The input hub of a two-stage planetary gearbox drives its first three planets through this gear. Take the hub's end face as z = 0, with the gears on the plus side.

- Hub: steel, 20 mm outside, with an 8 H7 bore 7.5 mm deep from z = 0.
- Planets: 27 teeth, module 0.6, 20 degrees, spur, centres on a 13.5 mm radius, at z = 2.85 to 8.85.
- A fixed washer with a 13 mm bore surrounds the gear at z = 0.5 to 1.
- The next shaft's end face stands at z = 9.65 and can drift 0.25 mm closer.
- Torque: 2.13 Nm continuous, 3.2 Nm at an emergency stop, both ways.
- 3,000 rpm in grease for 10,000 hours.
- Quantity: 1,500 a year.

The centre distance leaves 2 x 13.5/0.6 - 27 = 18 teeth. Their tips measure 12 mm and pass the washer's bore with 0.5 mm all round.

The gear is separate from the hub so that it can be hobbed and carburised by itself. Its roots lie at 9.3 mm, above the shank, so the hob runs right through. The toothed part is 9 mm long. It reaches past the planets and still stays 0.4 mm from the next shaft when that drifts.

The shank is 7 mm long and ground 0.013 to 0.037 mm larger than its bore. At the loosest fit the pressure is about 140 MPa, and 0.1 x 140 x π x 8² x 5.7/2 holds about 8 Nm against 3.2, with no key. A 1 mm relief under the teeth lets the wheel run out and the gear seat flat on the hub.

The model, in CadQuery:

```python
"""First sun gear."""

from math import acos, cos, degrees, radians, sin, tan
import cadquery as cq

EDGE = 0.3  # usual chamfer
SUN1_GRIP = 0.037
RELIEF_W, RELIEF = 1, 0.4  # grinding relief at a shoulder: width, and what it takes off the diameter
MODULE, PRESSURE_ANGLE = 0.6, 20
THINNING = 0.012
SUN1_TEETH = 18
SUN1_W = 9
SUN1_SHANK_D, SUN1_SHANK_L = 8, 7


def polar(radius, angle):
    return radius * cos(radians(angle)), radius * sin(radians(angle))


def relief_under(seat_d, z):
    """Corners of the grinding relief under a shoulder at z."""
    return (seat_d, z - RELIEF_W), (seat_d - RELIEF, z - RELIEF_W), (seat_d - RELIEF, z)


def toothed(teeth, inner, flank_from, flank_to, outer, thinning):
    """Outline with involute flanks between two radii, joined by arcs that reach inner and outer. A tooth points along x."""
    pitch_r, step = MODULE * teeth / 2, 360 / teeth
    base_r = pitch_r * cos(radians(PRESSURE_ANGLE))

    def involute(radius):
        angle = acos(min(base_r / radius, 1))
        return degrees(tan(angle) - angle)

    radii = [flank_from + (flank_to - flank_from) * share for share in (0, 0.1, 0.3, 0.6, 1)]
    flank = [(r, step / 4 - degrees(thinning / 2 / pitch_r) + involute(pitch_r) - involute(r)) for r in radii]
    outline = cq.Workplane("XY").moveTo(*polar(flank_from, -flank[0][1]))
    for middle in (k * step for k in range(teeth)):
        rise = [polar(r, middle - half) for r, half in flank]
        fall = [polar(r, middle + half) for r, half in reversed(flank)]
        outline = (
            outline.spline(rise[1:], includeCurrent=True)
            .threePointArc(polar(outer, middle), fall[0])
            .spline(fall[1:], includeCurrent=True)
            .threePointArc(polar(inner, middle + step / 2), polar(flank_from, middle + step - flank[0][1]))
        )
    return outline.close()


def tip_d(teeth):
    return MODULE * (teeth + 2)


def spur_teeth(teeth):
    pitch_r = MODULE * teeth / 2
    outer = pitch_r + 1.2 * MODULE  # on a gear the turned blank gives the tips
    return toothed(teeth, pitch_r - 1.25 * MODULE, pitch_r * cos(radians(PRESSURE_ANGLE)), outer, outer, THINNING)


teeth = SUN1_TEETH
width = SUN1_W
shank = SUN1_SHANK_D + SUN1_GRIP
shank_l = SUN1_SHANK_L

corners = [(0, -shank_l), (shank, -shank_l), *relief_under(shank, 0),
           (tip_d(teeth), 0), (tip_d(teeth), width), (0, width)]
blank = (
    cq.Workplane("XZ")
    .polyline([(d / 2, z) for d, z in corners])
    .close()
    .revolve(360, (0, 0, 0), (0, 1, 0))
    .faces("<Z or >Z")
    .edges()
    .chamfer(EDGE)
)

result = blank.intersect(spur_teeth(teeth).extrude(width + shank_l, both=True))
```
